A turner's 9 mm square key tightens a lathe chuck through this pinion, with up to 75 Nm. Positions are in mm along its axis, from where that axis meets the chuck's axis at right angles.

- Crown wheel: 45 teeth from 35 to 48, turned at 1:4.5. Its gaps are plane-sided vees, 31.5° a side. The crown's tips lie 10.8° from the pinion axis and the vees' points 16.6°, all lines meeting at the datum.
- Bores: 28 across from 34 to the rim at about 61; 12 across from 22 to 34. The pinion goes in from the rim.
- A fixed 4 mm pin crosses the 28 bore at right angles, centred at 50.6 and 11.5 to one side. It must hold the pinion against 1.1 kN of outward thrust.
- Grease, with some chips at the rim.
- 9,000 a year.

Ten teeth give the 4.5 ratio. At their mean pitch radius of 9.2 mm, 75 Nm makes 8.1 kN, so the teeth need a hard case: 16MnCr5, turned from bar, broached, milled, case hardened and ground on the journals. The flanks are shaped to roll on the crown's plane sides.

The largest tooth diameter is 26.7 mm, which passes through the 28 mm bore. A 27.95 mm journal at the rim and an 11.95 mm pilot support the teeth from both ends.

Between teeth and journal lies a neck 18 mm across and 4.2 mm wide. The pin fits it with 0.1 mm on each side and clears its bottom by 0.5 mm; the tooth ends bear on the pin. Corners of 1 mm radius ease the stress there.

The socket is 9.1 mm square and 9 mm deep. A drilling 1 mm deeper leaves the broach room for chips, and a 13 mm countersink guides the key in.

The model, in CadQuery:

```python
"""Bevel pinion."""

from math import asin, atan, cos, degrees, radians, sin, tan
import cadquery as cq

BREAK = 0.5
PINION_PLAY = 0.05
SCROLL_R = 48
PINION_TEETH, CROWN_TEETH = 10, 45
RATIO, MODULE = PINION_TEETH / CROWN_TEETH, 2 * SCROLL_R / CROWN_TEETH
BACKLASH, ROOT_R = 0.2, 0.5
TOE, HEEL = 35, 48.5  # the ends of the pinion's teeth, from the chuck's axis
CONE = atan(RATIO)
CONE_L = SCROLL_R / cos(CONE)
TOOTH_HEIGHTS = (1.15, -0.9, 1.65)  # modules from the pitch cone
PINION_TIP, PINION_ROOT, CROWN_VEE = (CONE + atan(h * MODULE / CONE_L) for h in TOOTH_HEIGHTS)
CROWN_CUTTER = 60  # degrees; a gear cutter would leave steeper flanks
PRESSURE = asin(sin(radians(CROWN_CUTTER / 2)) / cos(CROWN_VEE))
ROLLS = range(-30, 16, 3)  # degrees that the pinion turns while the contact runs from its foot to past its tip
JOURNAL_D, PINION_END, SOCKET, KEY_MOUTH = 28, 60, 9.1, 13
NECK_D, NECK_W, PINION_FILLET = 18, 4.2, 1
JOURNAL_FROM = HEEL + NECK_W
PILOT_D = 12
PILOT_FROM = 23
KEY_DEPTH, KEY_DRILL_D, KEY_DRILL, DRILL_POINT = 9, 9.3, 10, 140


def turn(vector, axis, angle):
    turned = cq.Location((0, 0, 0), axis, angle) * cq.Location(vector)
    return cq.Vector(*turned.toTuple()[0])


def pinion_flank(roll, z):
    """Where the crown's flank touches the pinion at this turn: a point of the flank that bounds the gap about +x."""
    pitch_line = cq.Vector(sin(CONE), 0, cos(CONE))
    normal = cq.Vector(sin(PRESSURE), -cos(PRESSURE), 0)
    normal = turn(turn(normal, (0, 1, 0), degrees(CROWN_VEE)), (1, 0, 0), roll * RATIO)
    contact = pitch_line - normal * pitch_line.dot(normal)
    angle = roll + (180 + degrees(BACKLASH / MODULE)) / PINION_TEETH
    return turn(contact, (0, 0, 1), angle) * (z / contact.z)


def gap_section(z):
    flank = [pinion_flank(roll, z).toTuple()[:2] for roll in ROLLS]
    opposite = [(x, -y) for x, y in reversed(flank)]
    root = z * tan(PINION_ROOT)
    return (
        cq.Workplane("XY", origin=(0, 0, z))
        .moveTo(root + ROOT_R, ROOT_R)
        .lineTo(*flank[0])
        .spline(flank[1:], includeCurrent=True)
        .lineTo(JOURNAL_D, 0)
        .lineTo(*opposite[0])
        .spline(opposite[1:], includeCurrent=True)
        .lineTo(root + ROOT_R, -ROOT_R)
        .threePointArc((root, 0), (root + ROOT_R, ROOT_R))
        .close()
        .val()
    )


pilot, journal = (PILOT_D - PINION_PLAY) / 2, (JOURNAL_D - PINION_PLAY) / 2
drill, drilled = KEY_DRILL_D / 2, PINION_END - KEY_DRILL
gap = cq.Solid.makeLoft([gap_section(z) for z in (TOE - PINION_FILLET, HEEL + PINION_FILLET)], True)

pinion = (
    cq.Workplane("XZ")
    .polyline([
        (0, PILOT_FROM), (pilot - BREAK, PILOT_FROM), (pilot, PILOT_FROM + BREAK), (pilot, TOE),
        (TOE * tan(PINION_TIP), TOE), (HEEL * tan(PINION_TIP), HEEL), (NECK_D / 2, HEEL), (NECK_D / 2, JOURNAL_FROM),
        (journal - BREAK, JOURNAL_FROM), (journal, JOURNAL_FROM + BREAK), (journal, PINION_END - BREAK), (journal - BREAK, PINION_END),
        (drill, PINION_END), (drill, drilled), (0, drilled - drill / tan(radians(DRILL_POINT / 2))),
    ])
    .close()
    .revolve(360, (0, 0, 0), (0, 1, 0))
)
pinion = (
    pinion.edges("%CIRCLE")
    .filter(lambda e: abs(e.radius() - NECK_D / 2) < 0.01)
    .fillet(PINION_FILLET)
)
pinion = (
    pinion.edges("%CIRCLE")
    .filter(lambda e: abs(e.radius() - pilot) < 0.01 and abs(e.Center().z - TOE) < 0.01)
    .fillet(PINION_FILLET)
)
for i in range(PINION_TEETH):
    pinion = pinion.cut(cq.Workplane(obj=gap.rotate((0, 0, 0), (0, 0, 1), i * 360 / PINION_TEETH)))

# socket for a 9 mm square chuck key
socket = (
    cq.Workplane("XY", origin=(0, 0, PINION_END))
    .rect(SOCKET, SOCKET)
    .extrude(-KEY_DEPTH)
    .edges("|Z")
    .fillet(BREAK)
)
pinion = (
    pinion.cut(socket)
    .faces(">Z")
    .workplane(origin=(0, 0, PINION_END))
    .cskHole(KEY_DRILL_D, KEY_MOUTH, 120, KEY_DEPTH)
)

result = pinion
```
